- The single screw that locks a towel holder's cover onto its wall plate, driven upward from below with a hand key and removed the same way. 15,000 a year.
- Heights from the cover's lower end: a 6 mm hole up to 8 mm, a 4.2 mm bore up to 24, then an M4 × 0.7 thread up to 33.
- Its end pushes on the flat zinc underside of the plate at 40.25 mm, inside a slot 4.4 mm wide and 3 mm deep. Keep the pressure there under 60 MPa.
- Clamp: up to about 375 N, from 0.3 N m.
- A knock on the holder pushes the end sideways against the slot with 220 N.
- Nothing may stand out below the cover.
- Splashes and damp air; it must not work loose.

Stainless 304 wire, cold headed in two blows with a rolled thread, suits the damp and wastes little metal. Cold working also strengthens it. That matters, because 220 N acting 4.2 mm beyond the cover's thread puts 220 × 4.2 / 3.0 = about 310 MPa in the core. I would test that.

From under the head to the end is 34 mm, so with the end on the plate the 5.5 mm high head stops 0.75 mm inside the cover. The head is 5.5 mm across to enter the 6 mm hole, and takes a 2.5 mm hexagon key.

The last millimetre tapers from 4 to 3 mm, which helps it find the thread and the slot. The end is flat, not pointed: 375 N on 7.1 mm² is 53 MPa. Under the head, 2 mm of plain neck stays at the blank's 3.55 mm, so the thread needn't be rolled up to the head. A polyamide patch on the thread keeps it from backing out.

The model, in OpenSCAD:

```openscad
// Locking screw. The tip points to +z, and the head hangs under z = 0

$fn = 96;
eps = 0.01;

M4 = 4;

LOCK_L = 34;
LOCK_TIP_D = 3;
LOCK_TIP_L = 1;
LOCK_NECK_D = 3.55;
LOCK_NECK_L = 2;

LOCK_HEAD_D = 5.5;
LOCK_HEAD_H = 5.5;
LOCK_HEAD_R = 0.3;
LOCK_KEY = 2.5;
LOCK_KEY_DEPTH = 2.5;

// Quarter circle that starts at angle a
function quarter(x, y, r, a) = [
    for (i = [0 : $fn / 4])
        [x + r * cos(a + i * 360 / $fn), y + r * sin(a + i * 360 / $fn)]
];

module screw() {
    head_x = LOCK_HEAD_D / 2 - LOCK_HEAD_R;

    rotate_extrude()
        polygon(concat(
            [[0, -LOCK_HEAD_H]],
            quarter(head_x, -LOCK_HEAD_H + LOCK_HEAD_R, LOCK_HEAD_R, -90),
            quarter(head_x, -LOCK_HEAD_R, LOCK_HEAD_R, 0),
            [
                [LOCK_NECK_D / 2, 0],
                [LOCK_NECK_D / 2, LOCK_NECK_L],
                [M4 / 2, LOCK_NECK_L],
                [M4 / 2, LOCK_L - LOCK_TIP_L],
                [LOCK_TIP_D / 2, LOCK_L],
                [0, LOCK_L]
            ]
        ));
}

module key() {
    translate([0, 0, -LOCK_HEAD_H - eps])
        cylinder(d = LOCK_KEY / cos(30), h = LOCK_KEY_DEPTH + eps, $fn = 6);
}

difference() {
    screw();
    key();
}
```
